Some customers lead a fieldbus tube into the robot through a 16 mm hole in its connector plate; for the others the hole has to be closed. Taking the hole's centre as datum, the 4 mm plate has four M4 threads on a 28 mm square. A round connector of 38 mm diameter stands 18 mm to the right and 44 mm below, and the plate's upper edge is 30 mm above. The closure sees splashes but no load, and must come off with hand tools. 400 a year are wanted.

All it has to do is cover a 16 mm hole, so a flat square of 2 mm DC01 sheet is enough, cut by laser and painted.

The square is 40 mm wide. Its edges lie 6 mm outside the screws' centres, which leaves 3.7 mm of metal around each 4.5 mm hole. Its lower right corner clears the round connector by 5 mm, and its upper edge stays 10 mm inside the plate's. A cover much larger would run into the connector.

Corners of 4 mm radius spare the fitter's fingers. Between the hole's rim and the nearest screw hole there are 9.5 mm of flat contact, which keeps out most splashes; without a gasket it is no seal against a jet.

The part in OpenSCAD (millimetres):

```openscad
// Blank cover.

$fn = 96;

eps = 0.01;

CLEARANCE_4 = 4.5;
BLANK_SCREWS = four(28, 28);
COVER_T = 2;

function four(width, height, centre = [0, 0]) =
    [for (s = [[1, 1], [-1, 1], [-1, -1], [1, -1]])
        [centre[0] + s[0] * width / 2, centre[1] + s[1] * height / 2]];

module plate(length, width, radius, thick) {
    linear_extrude(thick)
        offset(r = radius)
            square([length - 2 * radius, width - 2 * radius], center = true);
}

module pierced(points, d, thick) {
    difference() {
        children();
        for (p = points)
            translate([p[0], p[1], -eps])
                cylinder(d = d, h = thick + 2 * eps);
    }
}

pierced(BLANK_SCREWS, CLEARANCE_4, COVER_T)
    plate(40, 40, 4, COVER_T);
```
